Design the round wall that joins an alumina tube to the copper terminal plate below it in a vacuum capacitor, tight for life and through a 400 °C bake. Heights count down from the ceramic's end face: a ceramic pilot 160.9 mm across reaches to 1.5 mm; the plate's flange, 160.9 mm across and 3 mm thick with a 0.3 mm chamfer, must be stopped at 19 mm, where air pushes it toward the ceramic with 2,060 N; and a copper closing ring, 160.6 mm outside with a 2 mm wall, ends at 31 mm and is joined last, when the ceramic joint is already made. A silicone guard ring with a 164.5 mm bore has to slide over the outside, and 300 pieces are needed a year.

This wall has to follow ceramic at one end, carry the air's load in the middle and be closed without much heat at the other. OFHC copper brazes well, gives off little gas and yields easily; I turn it from drawn tube, 164 mm outside, to pass the guard ring.

- **Foot:** the first 8 mm is bored to 161 mm, which centres on the pilot when cold and leaves a 1.5 mm wall. From an 850 °C braze, copper would shrink about 10 × 10⁻⁶ × 830 × 162 = 1.3 mm more across than alumina, so the foot must be thin enough to give. At braze heat the same 1.3 mm opens the play on the pilot from 0.1 to 1.4 mm, so a jig must keep the wall centred until the braze sets. The foot then stays about 165.3 mm outside at the ceramic, and the silicone guard ring stretches 0.5% to pass it.
- **Ledge:** between foot and plate the bore is 159 mm. The flange bears on 326 mm² inside its chamfer, at 2,060 / 326 = 6.3 MPa, so the closing joint does not carry the air's load.
- **Lip:** the last 6 mm is turned to 163 mm outside, a 1 mm wall that ends level with the closing ring. Their edges melt together in a small TIG weld.

CAD program (FreeCAD, mm):

```python
"""Lower collar, drawn upside down: z = 0 is the ceramic's end face, and z grows toward the closing weld."""

import FreeCAD as App
import Part
from FreeCAD import Vector

CAN_D = 164
COLLAR_H = 31
CAN_BORE, CAN_SEAT, FOOT_H = 159, 161, 8  # bored at both ends: a ledge for the plate, a thin foot for the ceramic
LIP_D, LIP_H = 163, 6  # thinned for the closing weld
WELD_RING_H = 9
FLANGE_H = 3
LEDGE_DEEP = WELD_RING_H + FLANGE_H


def ring(outer, inner, z, height):
    """Extrudes a ring, or a disc if inner is 0, upward from z."""
    base = Vector(0, 0, z)
    body = Part.makeCylinder(outer / 2, height, base)
    if inner:
        body = body.cut(Part.makeCylinder(inner / 2, height, base))
    return body


height = COLLAR_H
stock = 0

collar = ring(CAN_D, CAN_BORE, 0, height - LIP_H)
collar = collar.fuse(ring(LIP_D, CAN_BORE, height - LIP_H, LIP_H)).removeSplitter()
collar = collar.cut(ring(CAN_SEAT - 2 * stock, 0, height - LEDGE_DEEP + stock, LEDGE_DEEP))
collar = collar.cut(ring(CAN_SEAT, 0, 0, FOOT_H))

result = collar.removeSplitter()
Part.show(result)
```
